Under a 26 g toy quadcopter, this shell carries the battery, the feet and the propeller guard; 200,000 are made a year, and the mould may have one slide. From the craft's centre (y rearward, z up from the joint with the upper shell, floor at −11.6), 6 mm motors end at z −2.6, 29.3 mm out on the diagonals, above feet whose 2.4 mm stems need a 1 mm wall with its underside at −8.3. Guard struts 4.2 mm wide lie on the joint out to 53 mm, with 1.68 × 2.1 mm slots at 44 mm and 1.4 mm screws at 51.1 mm, and a knock may put 10 N on a strut's end; body screws stand at 22.1 mm, through a 0.8 mm board. The 25 × 17.5 × 7.5 mm pack slides in from the rear to y −7.8, under a roof 0.5 mm above it, and comes out by hand; the camera's 1.6 mm pins turn at y −10.5, z −0.8.

A knock on the guard bends this shell, so each strut lies on a finger that runs out from the motor's cup. Its strap is 1.6 mm thick, and a keel below makes it 3.7 mm deep almost to the outer screw. Pegs of 1.5 mm stand in the guard's slots. The screw holes there are 1.8 mm, because the screws stand 102 mm apart and the two mouldings shrink differently.

The pack is held by a tongue of the floor, 7 mm wide, 1.5 mm thick and 17.5 mm long. Its catch is 1.7 mm high against 0.5 mm of headroom. Two ears land on the rails after 2 mm, which limits the strain to 3 × 1.5 × 2/(2 × 17.5²) = 1.5 %. ABS takes that for a short press. The gap under the ears uses the mould's slide; everything else draws straight up or down. The bay's sides stop 7.7 mm short of the pack's end, so that finger and thumb can grip it.

The model, in CadQuery:

```python
"""Lower shell. Here z = 0 is the floor that the craft stands on, and the joint with the upper shell is at z = 11.6."""

import math
import cadquery as cq

MOTOR_XY = 20.7
DOME_XY = 12.1
POD_R = MOTOR_XY * math.sqrt(2)
DOME_R = DOME_XY * math.sqrt(2)
ARMS = {"rear left": 45, "rear right": 135, "front right": 225, "front left": 315}
SEAM_Z = 11.6
WALL = 1.0
DRAFT = 1.0
LEAN = math.tan(math.radians(DRAFT))
WAIST = 12.35  # half the width at the notch of each side
FLARE = 0.26  # each wall runs out from its notch at this slope
STAR_REACH = 10.0
BEZEL_D = 9.1
ARM_W = 6.0
ARM_BOTTOM_Z = 7.9
ARM_KEEL_W = 3.8  # a keel carries the body's floor on under each arm to the cup
MOTOR_D = 6.0
MOTOR_L = 12.0
MOTOR_TOP_Z = 21.0
MOTOR_Z = MOTOR_TOP_Z - MOTOR_L
CUP_D = 8.0
CUP_FOOT_D = 7.2
CUP_Z = 3.3
SLOT_W, SLOT_TOP_Z, SLOT_R = 2.6, 7.4, 2.0
LEDGE_D, LEDGE_Z, CUP_PLAY = 5.2, MOTOR_Z - 0.2, 0.12
STEM_D = 2.4
FLOOR_Z = 5.9
BELLY_Z, BELLY_FRONT, BELLY_PAD_X, BELLY_PAD = 1.5, 10.6, 4.5, 0.5
SILL_BLEND = 9.0  # rounds the notch of the sill and of the belly under the camera
CELL_W, CELL_L, CELL_H, CELL_FRONT = 17.5, 25.0, 7.5, -7.8  # the whole pack at its largest: a 751723 pouch with its protection strip and wrap
CELL_PLAY = 0.3
BAY_X = CELL_W / 2 + 0.25
BAY_Z = BELLY_Z + WALL
CELL_REAR = CELL_FRONT + CELL_L
GRIP_Y, BAY_LEAD = 9.5, 0.6  # the belly's sides end here in a lead-in, and leave the cell's end free for finger and thumb
SKID_X, SKID_FRONT, SKID_Z, CATCH_Z = 8.4, -6.0, 0.4, 1.0  # the floor is thicker here, for the catch's tongue and the rail each side of it
CATCH_Y = CELL_REAR + CELL_PLAY
CATCH_W, CATCH_L, CATCH_H, CATCH_FLAT, CATCH_RAMP, CATCH_SLOT = 7.0, 17.5, 1.7, 1.5, 3.0, 1.1  # about 3.5 N frees the cell
EAR_X, EAR_T, CATCH_TRAVEL = 6.2, 0.9, 2.0  # after this travel the catch's ears land on the rails
EAR_Z = BAY_Z + CATCH_H - EAR_T
RAIL_END_Y = CATCH_Y + CATCH_FLAT + 0.5
VENT_W, VENT_L, VENT_AT, INLET_L, INLET_AT = 1.2, 5.0, (6.8, -2.5), 3.2, (6.7, -9.7)  # vents cool the cell, and inlets ahead of it feed the boards
CLIP_Y, CLIP_L, CLIP_GAP, CLIP_Z = 7.9, 1.6, 1.7, 3.4  # the cell's two leads are pressed in between this post and the belly
LEAD_Z = 10.3
LEAD_Y = (2.4, 6.6)
LEAD_GAP = 0.68
BARREL_D = 5.0
CAMERA_Z = 10.8
TAB_X, SILL_Z, NOTCH_X = 5.7, 7.8, 2.85
PIVOT_Y = -10.5
TILT = 30
TRUNNION_D, TRUNNION_PLAY, CHEEK_T = 1.6, 0.22, 1.0
RING_SQUEEZED = 0.78
CHEEK_IN = BARREL_D / 2 + 0.02 + RING_SQUEEZED
CHEEK_X = CHEEK_IN + CHEEK_T
FIN_L, FIN_W, FIN_T, STOP_TOP_Z, FIN_FLOOR_Z = 3.8, 3.0, 0.95, 8.1, 6.65
GUARD_R = 53.3
STRUT_W = 4.2
FINGER_Z = 10.0
POST_T = 3.4
POST_R = GUARD_R - 0.2  # the post's outer face at the seam
PEG_D = 1.5
PEG_H = 1.1
PEG_R = 44.0
KEEL_W, KEEL_END_R, KEEL_RUN_OUT = 1.5, 49.6, 1.5
ROOT_W, ROOT_L, ROOT_BLEND = 7.6, 4.2, 2.5  # under the strut, the finger blends into its cup
BOARD_T = 0.8
BOARD_Z = SEAM_Z - BOARD_T
BOARD_GAP_X = 7.3
POCKET_R = 23.5
POCKET_W = 2.6
POCKET_Z = 7.2
HEAD_D = 2.5
HEAD_H = 0.5
CLEAR_D = 1.6
HEAD_PLAY = 0.12  # round a shell screw's head
POST_CLEAR_D, POST_HEAD_PLAY = 1.8, 0.2  # ISO 273 coarse for the guard's screws, which stand far apart, and as much room round their heads
SCREW_R = 22.1
SCREW_SEAT_Z = FLOOR_Z + HEAD_H
POST_SCREW_R = POST_R - POST_T / 2 - 0.3
POST_SEAT_Z = SEAM_Z - WALL


def four(part):
    """One copy on each arm."""
    return part.newObject([part.val().rotate((0, 0, 0), (0, 0, 1), angle) for angle in ARMS.values()])


def wall_y(x, inset=0.0):
    """How far a wall stands from the centre at the seam, x to the side of its notch."""
    return WAIST + FLARE * abs(x) - inset * math.hypot(1, FLARE)


def star(inset=0.0):
    """Corners of the body's plan at the seam."""
    side = [(STAR_REACH, wall_y(STAR_REACH, inset)), (0, wall_y(0, inset)), (-STAR_REACH, wall_y(STAR_REACH, inset))]
    return [p for x, y in [(1, 0), (0, 1), (-1, 0), (0, -1)] for p in [(u * x - v * y, u * y + v * x) for u, v in side]]


def rounded(corners, blends=()):
    """A polygon with some corners rounded; blends: (corner's place, radius)."""
    sketch = cq.Sketch().polygon([*corners, corners[0]])
    for corner, radius in blends:
        sketch = sketch.vertices(cq.selectors.NearestToPointSelector((*corner, 0))).fillet(radius).reset()
    return sketch


def turned(profile, at=(0, 0, 0), rounds=()):
    """A solid of revolution about z from (radius, z) corners; rounds: (corner, radius)."""
    section = rounded(profile, [(profile[corner], radius) for corner, radius in rounds])
    return cq.Workplane("XZ").placeSketch(section).revolve(360, (0, 0, 0), (0, 1, 0)).translate(at)


def prism(corners, z0, z1, taper=DRAFT, edge=0.0, blends=()):
    """A drafted block that narrows from z0 toward z1, up or down, with its far edges rounded; blends: (corner's place, radius)."""
    area = sum(a[0] * b[1] - a[1] * b[0] for a, b in zip(corners, corners[1:] + corners[:1]))
    plan = rounded(corners if area > 0 else corners[::-1], blends)
    part = cq.Workplane("XY").placeSketch(plan).extrude(abs(z1 - z0), taper=taper)
    if edge:
        part = part.edges(">Z").fillet(edge)
    if z1 < z0:
        part = part.mirror("XY")
    return part.translate((0, 0, z0))


def block(x0, x1, y0, y1, z0, z1, taper=DRAFT, edge=0.0):
    return prism([(x0, y0), (x1, y0), (x1, y1), (x0, y1)], z0, z1, taper, edge)


def pin(d, at, z0, z1):
    """A drafted pin or hole, d across at z0 and narrowing toward z1."""
    tip = d / 2 - abs(z1 - z0) * LEAN
    return turned([(0, z0), (d / 2, z0), (tip, z1), (0, z1)], (*at, 0))


def both(part):
    """A part and its mirror image across the craft's middle."""
    return part.mirror("YZ", union=True)


def mirrored(half):
    """A plan from the corners of its +x half."""
    return [*half, *[(-x, y) for x, y in half[::-1] if x]]


def wall_strip(x, side, outer, inner):
    """Plan of the front (side -1) or rear (1) wall to x each side of its notch, between two insets."""
    return [(u, side * wall_y(u, outer)) for u in (-x, 0, x)] + [(u, side * wall_y(u, inner)) for u in (x, 0, -x)]


def across(outline, x0, x1):
    """An outline of (y, z) corners, extruded from x0 to x1."""
    return cq.Workplane("YZ", origin=(x0, 0, 0)).polyline(outline).close().extrude(x1 - x0)


def arch(half, z0, top, x0, x1):
    """A round-headed opening, half wide at its springing and drafted down to z0, from x0 to x1."""
    spring = top - half
    foot = half + (spring - z0) * LEAN
    return (
        cq.Workplane("YZ", origin=(x0, 0, 0))
        .moveTo(half, spring)
        .threePointArc((0, top), (-half, spring))
        .lineTo(-foot, z0)
        .lineTo(foot, z0)
        .close()
        .extrude(x1 - x0)
    )


def on_pivot(d, half):
    """A cylinder on the camera's tilt axis."""
    return cq.Workplane("YZ", origin=(0, PIVOT_Y, CAMERA_Z)).circle(d / 2).extrude(half, both=True)


def belly_plan():
    x = BAY_X + WALL
    front = -BELLY_FRONT - 0.2 * BELLY_PAD_X
    return mirrored([(0, -BELLY_FRONT), (BELLY_PAD_X, front - BELLY_PAD), (BELLY_PAD_X, front), (x, -BELLY_FRONT - 0.2 * x), (x, GRIP_Y)])


def bay_plan(front):
    """The cell's bay from its front corners back, flared toward its open rear."""
    wide = BAY_X + BAY_LEAD
    return mirrored([*front, (BAY_X, GRIP_Y - 2 * BAY_LEAD), (wide, GRIP_Y - 0.2), (wide, RAIL_END_Y + 5)])


def finger():
    """It carries the guard's strut."""
    side, half = [(POD_R, ROOT_W / 2), (POD_R + ROOT_L, STRUT_W / 2), (POST_R, STRUT_W / 2)], STRUT_W / 2 - 0.15
    # A V keel, at full depth from the cup to the post's screw
    run = [(POD_R, FINGER_Z), (KEEL_END_R, FINGER_Z), (KEEL_END_R - KEEL_RUN_OUT, ARM_BOTTOM_Z), (POD_R, ARM_BOTTOM_Z)]
    keel = across([(-half, FINGER_Z), (-KEEL_W / 2, ARM_BOTTOM_Z), (KEEL_W / 2, ARM_BOTTOM_Z), (half, FINGER_Z)], POD_R, KEEL_END_R)
    keel = keel.intersect(cq.Workplane("XZ").polyline(run).close().extrude(STRUT_W, both=True))
    return keel.union(prism(side + [(r, -t) for r, t in side[::-1]], SEAM_Z, FINGER_Z, blends=[((POD_R + ROOT_L, t * STRUT_W / 2), ROOT_BLEND) for t in (1, -1)]))


def lower_skin():
    column = BEZEL_D / 2 - (SEAM_Z - FLOOR_Z) * LEAN
    limb = (
        turned([(0, SEAM_Z), (BEZEL_D / 2, SEAM_Z), (column, FLOOR_Z), (0, FLOOR_Z)], (DOME_R, 0, 0), [(2, 0.5)])
        .union(across(mirrored([(ARM_KEEL_W / 2, FLOOR_Z), (ARM_W / 2 - (SEAM_Z - ARM_BOTTOM_Z) * LEAN, ARM_BOTTOM_Z), (ARM_W / 2, SEAM_Z)]), DOME_R, POD_R))
        .union(turned([(0, SEAM_Z), (CUP_D / 2, SEAM_Z), (CUP_FOOT_D / 2, CUP_Z), (0, CUP_Z)], (POD_R, 0, 0), [(2, 0.4)]))
        .union(finger())
    )
    clip_x = BAY_X + WALL + CLIP_GAP
    return (
        prism(star(), SEAM_Z, FLOOR_Z, edge=0.4, blends=[((0, -WAIST), SILL_BLEND)])
        .union(four(limb))
        .union(prism(belly_plan(), FLOOR_Z + WALL, BELLY_Z, edge=0.4, blends=[((0, -BELLY_FRONT), SILL_BLEND / 2)]))
        # The skid under the cell, relieved under the catch's tongue, and the clip for the cell's leads
        .union(block(-SKID_X, SKID_X, SKID_FRONT, RAIL_END_Y, BAY_Z, SKID_Z))
        .cut(block(-CATCH_W / 2 - CATCH_SLOT, CATCH_W / 2 + CATCH_SLOT, CATCH_Y - CATCH_L, RAIL_END_Y + 1, SKID_Z, CATCH_Z))
        .union(block(clip_x - 0.1, clip_x + WALL, CLIP_Y, CLIP_Y + CLIP_L, FLOOR_Z + 0.5, CLIP_Z, edge=0.3))
    )


def cup_slots():
    """Four slots in each cup: three round-headed, and one that ends at the arm's keel."""
    slot = arch(SLOT_W / 2, CUP_Z - 1, SLOT_TOP_Z, SLOT_R, CUP_D / 2 + 0.3)
    part = block(-CUP_D / 2 - 0.2, -SLOT_R, -SLOT_W / 2 - 0.1, SLOT_W / 2 + 0.1, CUP_Z - 1, FLOOR_Z)
    for angle in (0, 90, 270):
        part = part.union(slot.rotate((0, 0, 0), (0, 0, 1), angle))
    return four(part.translate((POD_R, 0, 0)))


def lower_room():
    """The hollow of the lower shell, with its bosses and ribs left standing and every notch that opens upward."""
    high, floor, inner = SEAM_Z + 1, FLOOR_Z + WALL, ARM_W / 2 - WALL
    stop_y = PIVOT_Y + FIN_L * math.sin(math.radians(TILT))
    bore, root = (MOTOR_D + CUP_PLAY) / 2, (CAMERA_Z - BELLY_Z) * LEAN
    gap = [(BOARD_GAP_X, WAIST - 1), (BOARD_GAP_X, DOME_XY + BEZEL_D / 2 + 1)]
    gap = [((x + y) / math.sqrt(2), (y - x) / math.sqrt(2)) for x, y in gap] + [(POD_R - CUP_D / 2 + 0.5, ARM_W / 2 + 0.5)]
    limb = (
        pin(BEZEL_D - 2 * WALL, (DOME_R, 0), high, floor)
        # The pocket in which the motor's leads loop
        .union(block(POCKET_R, POD_R, -inner, inner, high, ARM_BOTTOM_Z + WALL, edge=0.4))
        .union(block(POCKET_R + 0.5, POD_R, -POCKET_W / 2, POCKET_W / 2, high, POCKET_Z, edge=0.4))
        # A ledge under the motor, and the hole for the foot
        .union(turned([(0, high), (bore + 0.18, high), (bore + 0.16, SEAM_Z), (bore + 0.025, SEAM_Z - 0.3), (bore, LEDGE_Z), (LEDGE_D / 2, LEDGE_Z), (LEDGE_D / 2 - 0.1, CUP_Z + WALL), (STEM_D / 2, CUP_Z + WALL), (STEM_D / 2, CUP_Z), (0, CUP_Z)], (POD_R, 0, 0)))
        # The rim is lowered where the board lies on it
        .union(prism(gap + [(r, -t) for r, t in gap[::-1]], high, BOARD_Z))
    )
    nose = WALL - BELLY_FRONT
    part = (
        prism(star(WALL - LEAN), high, floor, edge=0.3)
        .union(four(limb))
        # The cell's bay opens to the rear
        .union(prism(bay_plan([(0, nose), (BAY_X, nose - 0.2 * BAY_X)]), floor, BAY_Z, edge=0.4))
        .union(prism(bay_plan([(BAY_X, 0)]), floor, high, taper=-DRAFT))
        # Cheeks for the camera, and a wall across the bay, whose low middle also stops the camera
        .cut(both(block(CHEEK_IN - root, CHEEK_X + root, -WAIST - 1.5, CELL_FRONT + 0.05, BELLY_Z, CAMERA_Z)))
        .cut(block(-CHEEK_IN - 0.3, CHEEK_IN + 0.3, stop_y - 0.1, CELL_FRONT + 0.05, BELLY_Z, STOP_TOP_Z))
        .cut(both(block(CHEEK_IN + 0.3, BAY_X + WALL / 2, CELL_FRONT - WALL - 0.15, CELL_FRONT + 0.05, BELLY_Z, BAY_Z + CELL_H - 1)))
        .union(on_pivot(TRUNNION_D + TRUNNION_PLAY, CHEEK_X + 0.5))
        .union(on_pivot(7.0, NOTCH_X - 0.2).intersect(block(-5, 5, -WAIST - 2, PIVOT_Y, SILL_Z + 1, floor, taper=0)))
        # The fin swings in this pocket, whose front is the level stop
        .union(block(-FIN_W / 2 - 0.4, FIN_W / 2 + 0.4, PIVOT_Y - FIN_T - 0.03, stop_y - 0.4, SILL_Z + 1, FIN_FLOOR_Z))
        .union(prism(wall_strip(TAB_X + 0.2, -1, -0.5, WALL + 0.15), high, SILL_Z))
        .union(block(WAIST - 1, WAIST + 3, *LEAD_Y, high, LEAD_Z - LEAD_GAP / 2))
        # Slots free the catch's tongue, the rails step down under its ears, and vents and inlets go through the floor
        .union(both(block(CATCH_W / 2, CATCH_W / 2 + CATCH_SLOT, CATCH_Y - CATCH_L, RAIL_END_Y + 1, BAY_Z + 0.1, CATCH_Z)))
        .union(both(block(CATCH_W / 2 + 0.5, EAR_X + 0.4, CELL_REAR, RAIL_END_Y + 1, BAY_Z + 0.1, EAR_Z - CATCH_TRAVEL)))
    )
    for (x, y), across_x, along_y in [(VENT_AT, VENT_W, VENT_L), (INLET_AT, INLET_L, VENT_W)]:
        part = part.union(both(block(x - across_x / 2, x + across_x / 2, y - along_y / 2, y + along_y / 2, BAY_Z + 0.1, SKID_Z)))
    return part


def screw_wells():
    """Counterbored holes through the arms and the fingers."""
    return [four(turned([(0, z0), (head + 0.03, z0), (head, seat), (bore + (top - seat) * LEAN, seat), (bore, top), (0, top)], (r, 0, 0)))
            for r, head, bore, z0, seat, top in [(SCREW_R, HEAD_D / 2 + HEAD_PLAY, CLEAR_D / 2, FLOOR_Z, SCREW_SEAT_Z, BOARD_Z),
                                                 (POST_SCREW_R, HEAD_D / 2 + POST_HEAD_PLAY, POST_CLEAR_D / 2, FINGER_Z, POST_SEAT_Z, SEAM_Z)]]


def catch():
    """The tongue's end: a square face behind the cell, a ramp that the cell or a fingertip presses down, and two ears."""
    top, tip, half = BAY_Z + CATCH_H, CATCH_Y + CATCH_FLAT + CATCH_RAMP, CATCH_W / 2
    return (
        prism(mirrored([(half, CATCH_Y), (half - 0.4, tip)]), CATCH_Z, top, taper=0)
        .cut(across([(CATCH_Y + CATCH_FLAT, top), (tip, BAY_Z), (tip, top)], -half, half))
        .union(prism(mirrored([(EAR_X, CATCH_Y), (EAR_X - 0.1, CATCH_Y + CATCH_FLAT)]), EAR_Z, top, taper=0))
    )


part = lower_skin().cut(lower_room()).cut(cup_slots())
for wells in screw_wells():
    part = part.cut(wells)

# Pegs for the guard, and the catch behind the cell
peg = turned([(0, SEAM_Z), (PEG_D / 2, SEAM_Z), (PEG_D / 2, SEAM_Z + PEG_H - 0.3), (PEG_D / 2 - 0.25, SEAM_Z + PEG_H), (0, SEAM_Z + PEG_H)], (PEG_R, 0, 0))
result = (
    part.union(four(peg))
    .cut(block(-CATCH_W / 2 - 0.2, CATCH_W / 2 + 0.2, CATCH_Y, RAIL_END_Y + 1, CATCH_Z, BAY_Z, taper=0))
    .union(catch())
)
```
